Under a robot's forearm plate a toothed belt runs in a pocket that has to be closed against fingers and dirt, yet opened for a belt change. Measured along the arm from the elbow axis, the pocket runs from 116 to 278 mm and is 72 mm wide; the shallow recess round it runs from 109.5 to 292.5 mm, is 110 mm wide and 4 mm deep, and has M4 threads at 122, 190 and 256 mm, 47 mm either side of the middle. Another arm sweeps 3 mm below the plate, so nothing may stand out of the recess, and a pulley ends 3.5 mm above its floor; a hand may press with 50 N. 500 a year.

A flat sheet that fills the recess is enough. It is laser cut from 5052 aluminium, which saves mass far out on the arm, and anodised black.

The 4 mm recess has to hold both sheet and screw heads. A sheet of 1.52 mm and M4 button heads of 2.2 mm make 3.7 mm, so everything stays inside and the arm below passes freely.

The sheet is stiff enough at that thickness: 50 N in the middle of the 72 mm wide pocket bends it by about 0.2 mm, and the pulley is 3.5 mm away.

It measures 182 x 109 mm with 8 mm corners, which leaves 0.5 mm of play all round. The six holes are 4.5 mm, which gives the M4 screws 0.5 mm of play.

The part in OpenSCAD (millimetres):

```openscad
// Belt cover.

$fn = 96;

belt_cover_x = [110, 292];
belt_cover_w = 109;
alloy_t = 1.52;
clear_4 = 4.5;
corner = 8;
eps = 0.01;

// Points on both sides of the middle plane.
function pairs(xs, y) = [for (x = xs, side = [-1, 1]) [x, side * y]];

belt_cover_screws = pairs([122, 190, 256], 47);

module rounded_box(x0, x1, width, corner) {
    translate([x0, -width / 2])
        offset(r = corner)
            offset(delta = -corner)
                square([x1 - x0, width]);
}

module belt_cover_plan() {
    rounded_box(belt_cover_x[0], belt_cover_x[1], belt_cover_w, corner);
}

difference() {
    linear_extrude(alloy_t)
        belt_cover_plan();

    for (p = belt_cover_screws)
        translate([p[0], p[1], -eps])
            cylinder(d = clear_4, h = alloy_t + 2 * eps);
}
```
